This is the left half of the ball that hides a pool cleaner's steering gearbox. From the ball's centre, in mm: z up the hose axis, x to the back, left is −y.

- The other half closes at y 0.
- The body holds the ball in a Ø104.6 cup.
- On your side the gearbox reaches 49.5 from the centre, at the corners of the plate over its gears. Its flange fills y −2 to +2, with Ø4 holes at (x, z) 27, −26; 34, 21; and −34, 21. Screws of 3.5 × 22 come from the right, heads at y +6.
- Up top, a Ø48 threaded neck comes out. A ring's Ø54.6 hub is clamped by hand onto your face at z 46.5; its two lugs, 10 wide and 3.6 deep, stand on ±x out to radius 26.8.
- Below, a Ø46.6 pipe enters.

The dry cleaner can lie on that ring with its 18 N. The ball floods, sits in full sun and shows. We make 20,000 a year.

Cup and gearbox leave only a thin shell: 52 mm radius outside and 50 inside, which clears the gears by 1.1 mm and the corners of the plate over them by 0.5 mm. ASA keeps its colour in the sun, and a polished two-plate mould gives the visible surface without slides.

Three 7 mm bosses end at y −2, on the gearbox's flange. The screws therefore clamp flange and both halves in one go, and bite 14 mm into this one. A thin step reaches 1.3 mm past the seam so that the halves find each other, and a fine groove marks the joint.

A sphere gives the ring's hub nothing flat to stand on. So a 57 mm lip rises to z 46.5, some 3 mm proud of the ball at its edge. Slots in it take the ring's lugs and stop it from turning. The openings for neck and pipe are 0.2 mm larger in radius than what passes through them.

The model, in FreeCAD:

```python
"""Ball cover left."""

import math

import FreeCAD as App
import Part
from FreeCAD import Vector

DRAFT = 0.7
PILOT = 2.8
BOSS = 7.0
BALL_R, BALL_T, LIP_R, LIP_FROM, LIP_TO = 52, 2, 28.5, 41, 46.5
BALL_SCREWS = [(27, -26), (34, 21), (-34, 21)]
LUG_R = 26.8
LUG_W = 10
INLET_R = 23.3
EAR_T = 2
THREAD_R = 24


def slope(degrees):
    return math.tan(math.radians(degrees))


def peg(at, y0, y1, d, draft=DRAFT):
    """A boss or a core pin along y at (x, z): d across at y0, and growing by the draft toward y1."""
    length = abs(y1 - y0)
    if not draft:
        shape = Part.makeCylinder(d / 2, length)
    else:
        shape = Part.makeCone(d / 2, d / 2 + length * slope(draft), length)
    turn = App.Rotation(Vector(0, 0, 1), Vector(y1 - y0, 0, 0), Vector(0, y1 - y0, 0), "ZXY")
    shape.Placement = App.Placement(Vector(at[0], y0, at[1]), turn)
    return shape


def block(x0, x1, y0, y1, z0, z1):
    return Part.makeBox(abs(x1 - x0), abs(y1 - y0), abs(z1 - z0), Vector(min(x0, x1), min(y0, y1), min(z0, z1)))


def sphere(radius):
    return Part.makeSphere(radius, Vector(0, 0, 0), Vector(0, 1, 0))


def ball_openings():
    """For the collar, for the lugs that keep the deflector ring from turning, and for the inlet."""
    lugs = Part.makeCylinder(LUG_R + 0.3, 25, Vector(0, 0, 30))
    return [Part.makeCylinder(THREAD_R + 0.2, 25, Vector(0, 0, 30)),
            lugs.common(block(-30, 30, -LUG_W / 2 - 0.2, LUG_W / 2 + 0.2, 30, 55)),
            Part.makeCylinder(INLET_R + 0.2, 25, Vector(0, 0, -55))]


def ball_half(side, boss):
    room = sphere(BALL_R - BALL_T).cut([peg(at, side * EAR_T, side * 50, boss) for at in BALL_SCREWS])
    half = sphere(BALL_R).multiFuse([
        Part.makeCylinder(LIP_R, LIP_TO - 1 - LIP_FROM, Vector(0, 0, LIP_FROM)),
        Part.makeCone(LIP_R, LIP_R - 0.8, 0.9, Vector(0, 0, LIP_TO - 1)),
        Part.makeCone(LIP_R - 0.8, THREAD_R, 0.1, Vector(0, 0, LIP_TO - 0.1)),
    ]).removeSplitter()
    for tool in [room, *ball_openings(), block(-60, 60, 0, -side * 60, -60, 60)]:
        half = half.cut(tool)
    # A fine groove marks the seam.
    groove = peg((0, 0), 0, side * 0.4, 110, 0).cut(peg((0, 0), -1, 1, 2 * BALL_R - 1, 0))
    groove = groove.cut(block(-60, 60, -2, 2, LIP_FROM - 1, 60))
    return half.cut(groove).removeSplitter()


def ball_lip(y0, y1, grow):
    """The step by which the ball's halves find each other."""
    ring = peg((0, 0), y0, y1, 2 * (BALL_R - BALL_T + 0.9 + grow), 0).cut(peg((0, 0), y0, y1, 2 * (BALL_R - BALL_T - 5 * grow), 0))
    return ring.cut(block(-LIP_R - 2 + 5 * grow, LIP_R + 2 - 5 * grow, -9, 9, -60, 60))


ball = ball_half(-1, BOSS).fuse(ball_lip(0, 1.3, 0)).removeSplitter()
for at in BALL_SCREWS:
    ball = ball.cut(peg(at, BALL_T + 1 - math.sqrt(BALL_R ** 2 - math.hypot(*at) ** 2) + 1.5, 0, PILOT - 0.4, 0.5))

result = ball.removeSplitter()
Part.show(result)
```
